This part joins a hose drum to its bearings. Datum is the rear face of the drum's floor, with distances measured backward. Two 6004 bearings (20 x 42 x 12 mm) sit side by side from 0 to 24 mm; the floor's 36 mm hole retains them in front. Three M6 bolts at 42 mm radius come through the floor. They must also clamp a ratchet plate whose front face lies at 20 mm and whose bore is 50 mm.

The fixed axle has a 25 mm shoulder from 24 to 28 mm and a 34.9 mm collar behind that. Stay within 65 mm radius, because a pawl swings outside it. The hose can pull 200 N across the axle, 58 mm in front of the datum, and the latch puts 7.7 N m through the ratchet. Temperature is -20 to +60 °C. We make 20,000 a year and want little machining.

Both bearings need one true bore, and the ratchet needs three firm seats 20 mm behind the floor. At 20,000 a year a die casting in aluminium A380 gives both in one piece, and only the bearing seat is machined.

The seat is 41.98 mm across and 24 mm deep, a light press for 42 mm rings. At +60 °C the aluminium outgrows the steel by about 0.017 mm, so nearly all the grip goes; a 3 mm end wall and the drum's floor still trap the rings. That wall ends 1 mm short of the axle's collar, and its 36 mm hole clears the shoulder.

Three 14 mm posts, 20 mm high, carry the ratchet at the bolts, so clamping doesn't bend it. A 3 mm triangular plate and three ribs tie them to the barrel. The barrel is 50 mm across at the floor, and its draft of 1.5 degrees lets the ratchet slip over. The bolt holes are cored with the same draft.

The model, in CadQuery:

```python
"""Carrier."""

from math import radians, tan
import cadquery as cq

M6_HOLE = 6.6
DRUM_HOLE = 36
BEARING_W = 12
SEAT_D = 41.98
CARRIER_D, CARRIER_WALL, CARRIER_DRAFT, HUB_BOLT_R, POST_D, POST_H = 50, 3, 1.5, 42, 14, 20
CARRIER_H = 2 * BEARING_W + CARRIER_WALL


def hub_bolts():
    """The places of the hub bolts."""
    return cq.Workplane("XY").polarArray(HUB_BOLT_R, 0, 360, 3)


def carrier_holes():
    """The cored holes for axle and hub bolts."""
    flare = tan(radians(CARRIER_DRAFT))
    axle = cq.Workplane("XY").circle(DRUM_HOLE / 2 + CARRIER_H * flare).extrude(CARRIER_H, taper=CARRIER_DRAFT)
    bolts = hub_bolts().circle(M6_HOLE / 2 + POST_H * flare).extrude(POST_H, taper=CARRIER_DRAFT)
    return axle.union(bolts)


def carrier_blank():
    """The carrier without its bearing seat."""
    plate = (
        cq.Workplane("XY")
        .polygon(3, 2 * HUB_BOLT_R)
        .offset2D(POST_D / 2 + 1)
        .extrude(CARRIER_WALL, taper=CARRIER_DRAFT)
    )
    hub = cq.Workplane("XY").circle(CARRIER_D / 2).extrude(CARRIER_H, taper=CARRIER_DRAFT)
    posts = hub_bolts().circle(POST_D / 2).extrude(POST_H, taper=CARRIER_DRAFT)
    # ribs from inside the hub wall to the middle of the posts
    ribs = (
        cq.Workplane("XY")
        .polarArray(0.75 * HUB_BOLT_R, 0, 360, 3)
        .rect(HUB_BOLT_R / 2, CARRIER_WALL + 0.5)
        .extrude(POST_H - CARRIER_WALL, taper=CARRIER_DRAFT)
    )
    carrier = plate.union(hub).union(posts).union(ribs)

    # upright corners where the ribs meet hub and posts
    carrier = carrier.edges(
        cq.selectors.BoxSelector(
            (-HUB_BOLT_R, -HUB_BOLT_R, POST_H / 2 - 1),
            (HUB_BOLT_R, HUB_BOLT_R, POST_H / 2 + 1),
        )
    ).fillet(1.5)

    # foot of hub, ribs and posts on the plate
    plate_top = carrier.faces("|Z").faces(">Z[1]").val()
    carrier = carrier.newObject(plate_top.innerWires()[0].Edges()).fillet(0.8)
    return carrier.cut(carrier_holes())


seat = cq.Workplane("XY").circle(SEAT_D / 2).extrude(2 * BEARING_W)

result = carrier_blank().cut(seat)
```
